This part carries the turret of a hand punch and lets the waste out. Work from the turret's axis and the near cheek's outer face.

Two 2 mm cheeks, 17.4 mm over their outsides, have 16.1 mm holes. Between them sits a hub 13 mm wide with a 16 mm bore. Six punch shanks, 5.9 mm across and 60° apart in the hub's mid-plane, are pressed in afterwards and end 7 mm from the axis. Leather slugs up to 4.5 mm across leave through them and must fall out sideways.

The axle goes in from the near side. It must turn with the hub, and it must stop the cheeks spreading beyond 17.7 mm without squeezing them together. Outside the near cheek a spring lies 10.3 mm from the axis. One shank may push the hub sideways with 1200 N. Indoor use; 100,000 a year.

Slugs arrive in the middle and must leave at the ends, so the axle is a tube: S355, turned, cross-drilled and blackened. Its 14 mm bore meets the shanks' ends and gives the slugs an open way out on both sides.

The body is 15.95 mm, a slip fit in the hub and a running fit in the cheeks. Six 6.1 mm cross holes let the shanks through, and these key the axle to the hub. The webs between the holes are its weakest section, at an estimated 130 MPa under 1200 N, to be tested.

A 17.5 mm rim, 0.9 mm thick, stops it at the near cheek and clears the spring. At the far end a groove, 15.2 mm across and 1.1 mm wide, takes a standard DIN 471 ring. The groove starts 17.6 mm from the rim, so the cheeks are held but never clamped. Only 0.6 mm of wall remains under it, outside the cheek and away from the cutting load. A 0.3 mm chamfer leads the end in.

The part in FreeCAD (millimetres):

```python
"""Axle. Z is the turret's axis, with z = 0 in the hub's mid-plane and the rim at the +Z end; the near cheek's outer face is at z = 8.7."""

import math

import FreeCAD as App
import Part
from FreeCAD import Vector

SHEET = 2
PLAY = 0.4  # between the plates and what turns in them
HOLE_PLAY = 0.1
TUBE_SIZES = (2, 2.5, 3, 3.5, 4, 4.5)  # the holes that they cut, clockwise in order of size
AXLE_BORE, RIM_D, RIM_H, RIM_R, BORE_R = 14, 17.5, 0.9, 0.4, 0.8  # the axle is hollow, with a rim outside the near cheek
HUB_W = 13
HUB_BORE = 16
AXLE_D = HUB_BORE - 0.05
SHANK_D = 6
LEAD_IN = 0.3
RING_GROOVE_D, RING_GROOVE_W, RING_LAND = 15.2, 1.1, 1.5  # its groove to DIN 471, and the axle's end beyond it
HEAD_W = HUB_W + PLAY + 2 * SHEET
AXLE_GRIP = HEAD_W + PLAY / 2  # between its rim and the ring's groove
AXLE_L = RIM_H + AXLE_GRIP + RING_GROOVE_W + RING_LAND

top = AXLE_GRIP / 2 + RIM_H
bottom = top - AXLE_L
groove_top = -AXLE_GRIP / 2

mid = 1 - math.sqrt(0.5)  # from a corner's sides to the middle of its arc, per unit of radius
bore_arc = Part.Arc(
    Vector(AXLE_BORE / 2, 0, top - BORE_R),
    Vector(AXLE_BORE / 2 + mid * BORE_R, 0, top - mid * BORE_R),
    Vector(AXLE_BORE / 2 + BORE_R, 0, top),
).toShape()
rim_face = Part.LineSegment(
    Vector(AXLE_BORE / 2 + BORE_R, 0, top),
    Vector(RIM_D / 2 - RIM_R, 0, top),
).toShape()
rim_arc = Part.Arc(
    Vector(RIM_D / 2 - RIM_R, 0, top),
    Vector(RIM_D / 2 - mid * RIM_R, 0, top - mid * RIM_R),
    Vector(RIM_D / 2, 0, top - RIM_R),
).toShape()
sides = Part.makePolygon([
    Vector(RIM_D / 2, 0, top - RIM_R),
    Vector(RIM_D / 2, 0, top - RIM_H),
    Vector(AXLE_D / 2, 0, top - RIM_H),
    Vector(AXLE_D / 2, 0, groove_top),
    Vector(RING_GROOVE_D / 2, 0, groove_top),
    Vector(RING_GROOVE_D / 2, 0, groove_top - RING_GROOVE_W),
    Vector(AXLE_D / 2, 0, groove_top - RING_GROOVE_W),
    Vector(AXLE_D / 2, 0, bottom + LEAD_IN),
    Vector(AXLE_D / 2 - LEAD_IN, 0, bottom),
    Vector(AXLE_BORE / 2 + LEAD_IN, 0, bottom),
    Vector(AXLE_BORE / 2, 0, bottom + LEAD_IN),
    Vector(AXLE_BORE / 2, 0, top - BORE_R),
])
profile = Part.Wire([bore_arc, rim_face, rim_arc] + sides.Edges)
axle = Part.Face(profile).revolve(Vector(0, 0, 0), Vector(0, 0, 1), 360)

# A hole for each shank
hole = Part.makeCylinder((SHANK_D + HOLE_PLAY) / 2, RIM_D / 2, Vector(0, 0, 0), Vector(1, 0, 0))
for i in range(len(TUBE_SIZES)):
    axle = axle.cut(hole.rotated(Vector(0, 0, 0), Vector(0, 0, 1), i * 360 / len(TUBE_SIZES)))

result = axle
Part.show(result)
```
